- One of two pins on which a toy excavator's bucket hinges, one from each side of the arm's last link.
- Datum: the inner face of the bucket's block.
- Into the block: a socket of two octagons 22.5° apart, each 12 mm across flats, at least 7 mm deep, with a countersink 13.5 mm across.
- Into the link: an acetal bush with an 8.6 mm bore, from 0.2 to 7.2 mm. The link's middle plane, where the opposite pin begins its half, is at 8.2 mm.
- The bucket must stay at any angle against 0.02 N m, shared by the two pins, yet turn by hand.
- The child fits it without tools; no grease.
- 40,000 a year.

The pin is a plug on one side and a round journal on the other. A bead between them lies in the countersink and stops it flush with the block.

Tightness between two plastics would wear away, so rubber does the holding. A 6 × 1.5 mm O-ring sits in a groove of 6.2 mm diameter, squeezed 20% in the bush. I estimate 0.05 N m for each pin, well over its share; to be tested. The groove's middle is 5.4 mm from the datum, so the ring lies well inside the bush.

The journal is 8.4 mm at its tip, with 0.2 mm of play, and 7.6 mm long, which keeps it 0.6 mm short of the middle plane.

ABS suits the push fit. In the injection mould two slides form the groove. The plug is bored 9.6 mm and the journal 3.8 mm, which leaves 1.1 mm under the groove.

The part in build123d (millimetres):

```python
"""Pivot pin."""

from functools import cache
from math import radians, tan
from build123d import *

DRAFT = 0.6
SLOPE = tan(radians(DRAFT))
PLAY = 0.2  # running fits
PORT = 12
PORT_PLAY = 0.08  # across the flats
PORT_TIGHT = 0.1  # across the ribs
PORT_RIB = 2  # wide
INDEX = 22.5
PLUG_LENGTH = 7
PLUG_BORE = 9.6
LEAD_IN = 0.6
MOUTH = 13.5  # the socket's countersink
WEB = 1.2  # wall under the O-ring's groove, before the bore's draft
PIVOT_D = 8.6
PIVOT_LENGTH = 7.6
O_RING = (6, 1.5, 0.2)  # bore, cord, squeeze
RING_GROOVE = (2, 5.4)  # wide, and its middle from the pin's bead
PIVOT_STEP = 1.4  # where a pivot pin's two bores meet


def turned(points):
    """The half section, as radii and heights, of a round feature about Z."""
    with BuildSketch(Plane.XZ) as section:
        Polygon(*points, align=None)
    return section.sketch


def octagon(across, length):
    """A drafted octagon with a lead-in, standing on z = 0."""
    with BuildPart() as body:
        with BuildSketch():
            RegularPolygon(across / 2, 8, major_radius=False)
        extrude(amount=length, taper=DRAFT)
        chamfer(body.faces().sort_by(Axis.Z)[-1].edges(), LEAD_IN / 2)
    return body.part


@cache
def plug(length, turn=0):
    """The kit's plug, solid, standing on z = 0; its ribs look along x until it is turned."""
    with BuildPart() as body:
        add(octagon(PORT + PORT_TIGHT, length))
        Box(2 * PORT, PORT_RIB, 3 * length, mode=Mode.INTERSECT)
        add(octagon(PORT - PORT_PLAY, length))
    return body.part.rotate(Axis.Z, turn)


def cored(d, z0, z1):
    """The section of a drafted hole, d across at z0 and opening toward z1."""
    return turned([(0, z0), (d / 2, z0), (d / 2 + SLOPE * abs(z1 - z0), z1), (0, z1)])


def bead():
    """The stop at a plug's foot, which lies in the socket's countersink; one of its two flats takes the gate."""
    r = MOUTH / 2 - 0.05
    with BuildPart() as stop:
        revolve(turned([(0, 0), (r, 0), (r - 1, 1), (0, 1)]))
        Box(PORT, 2 * MOUTH, MOUTH, mode=Mode.INTERSECT)
    return stop.part


def ring_seat(bore, ring):
    """The diameter on which an O-ring sits, to be squeezed in that bore."""
    _, cord, squeeze = ring
    return bore - 2 * cord * (1 - squeeze)


@cache
def make_pivot_pin():
    """A plug above z = 0, which stops on its bead; below it a journal with a groove for the O-ring."""
    r, seat, end = (PIVOT_D - PLAY) / 2, ring_seat(PIVOT_D, O_RING) / 2, -PIVOT_LENGTH
    upper, lower = (-RING_GROOVE[1] + s * RING_GROOVE[0] / 2 for s in (1, -1))
    with BuildPart() as pin:
        add([bead(), plug(PLUG_LENGTH, INDEX)])
        revolve(turned([(0, 0), (r + SLOPE * PIVOT_LENGTH, 0), (r, end + LEAD_IN), (r - LEAD_IN / 2, end), (0, end)]))
        revolve(turned([(seat, upper), (PIVOT_D, upper), (PIVOT_D, lower), (seat, lower)]), mode=Mode.SUBTRACT)
        revolve(cored(2 * (seat - WEB), PIVOT_STEP, end), mode=Mode.SUBTRACT)
        revolve(cored(PLUG_BORE, PIVOT_STEP, PLUG_LENGTH), mode=Mode.SUBTRACT)
    return pin.part


result = make_pivot_pin()
```
